Fingers must be kept from a turning pinion and grease kept on it, and the same part has to clamp the bearing above by its 62 mm outer ring, which stands 0.2 mm out of its housing. With the bearing's lower face as datum, the 78 mm housing offers M3 threads 9 mm deep on a 69 mm circle at 30°, 150° and 270°, the 57 mm pinion has its teeth from 5 to 30 mm down, and the rack lies at 90°, its tooth tips 24.5 mm from the axis and its top 7 mm down. A grease nipple with an M6 × 0.75 shank 8 mm long points at the teeth from 0°; everything passes an 82 mm opening before the nipple goes in, the base's floor is 32 mm down, and 300 are needed a year.

A round skirt that continues the housing's 78 mm is quickly turned from 6061-T6 tube and passes the opening. Its 60 mm bore leaves 1.5 mm round the teeth. At the top a lip 3 mm thick narrows to 58 mm and presses on the rim of the bearing's outer ring.

The window for the rack starts 22.5 mm from the axis, 2 mm short of the tooth tips. Above it a full ring 5 mm high stays, 2 mm over the rack, so the clamping lip is not interrupted.

The skirt is 29 mm long and ends 3 mm above the floor. M3 × 30 screws grip 23 mm of it and 6.8 mm of housing. The nipple's flat lies 38 mm from the axis, so its 8 mm shank ends flush with the bore, level with the middle of the teeth.

CAD program (FreeCAD, mm):

```python
"""Pinion guard. Hangs under the housing: its lip clamps the bearing's outer ring, its skirt keeps fingers out and grease in."""

import math
import FreeCAD as App
import Part
from FreeCAD import Vector

CLEAR = {3: 3.4, 4: 4.5, 5: 5.5, 6: 6.6}
CBORE = {3: 6.5, 4: 8, 5: 10, 6: 11}
EDGE = 0.5  # broken edges and lead-ins
HOUSING_D = 78
GUARD_L, GUARD_BORE, GUARD_LIP_D, GUARD_LIP_T, GUARD_BRIDGE, GUARD_WINDOW_Y = 29, 60, 58, 3, 5, 22.5
GUARD_CIRCLE = 69
GUARD_GRIP = 23
GUARD_FLAT_X, GUARD_PORT_DOWN = 38, 17  # seat of the grease nipple, level with the middle of the teeth


def bolt_circle(diameter, start=45, count=4):
    """Evenly spaced places on a circle."""
    angles = [math.radians(start + 360 * i / count) for i in range(count)]
    return [(diameter / 2 * math.cos(a), diameter / 2 * math.sin(a)) for a in angles]


GUARD_SCREWS = bolt_circle(GUARD_CIRCLE, 30, 3)

guard = Part.makeCylinder(HOUSING_D / 2, GUARD_L, Vector(0, 0, -GUARD_L))
guard = guard.makeChamfer(EDGE, [e for e in guard.Edges if isinstance(e.Curve, Part.Circle)])
guard = guard.cut(Part.makeCylinder(GUARD_LIP_D / 2, GUARD_L, Vector(0, 0, -GUARD_L)))
guard = guard.cut(Part.makeCylinder(GUARD_BORE / 2, GUARD_L - GUARD_LIP_T, Vector(0, 0, -GUARD_L)))
for x, y in GUARD_SCREWS:
    place = Vector(x, y, -GUARD_L)
    guard = guard.cut(Part.makeCylinder(CLEAR[3] / 2, GUARD_L, place))
    guard = guard.cut(Part.makeCylinder(CBORE[3] / 2, GUARD_L - GUARD_GRIP, place))
# Window for the rack
window = Part.makeBox(HOUSING_D, HOUSING_D, GUARD_L, Vector(-HOUSING_D / 2, GUARD_WINDOW_Y, -GUARD_BRIDGE - GUARD_L))
guard = guard.cut(window)
# Flat and M6 x 0.75 for the nipple that greases the teeth
flat = Part.makeBox(HOUSING_D, HOUSING_D, GUARD_L, Vector(GUARD_FLAT_X, -HOUSING_D / 2, -GUARD_BRIDGE - GUARD_L))
guard = guard.cut(flat)
port = Part.makeCylinder(6 / 2, GUARD_FLAT_X, Vector(0, 0, -GUARD_PORT_DOWN), Vector(1, 0, 0))
guard = guard.cut(port)

result = guard
Part.show(result)
```
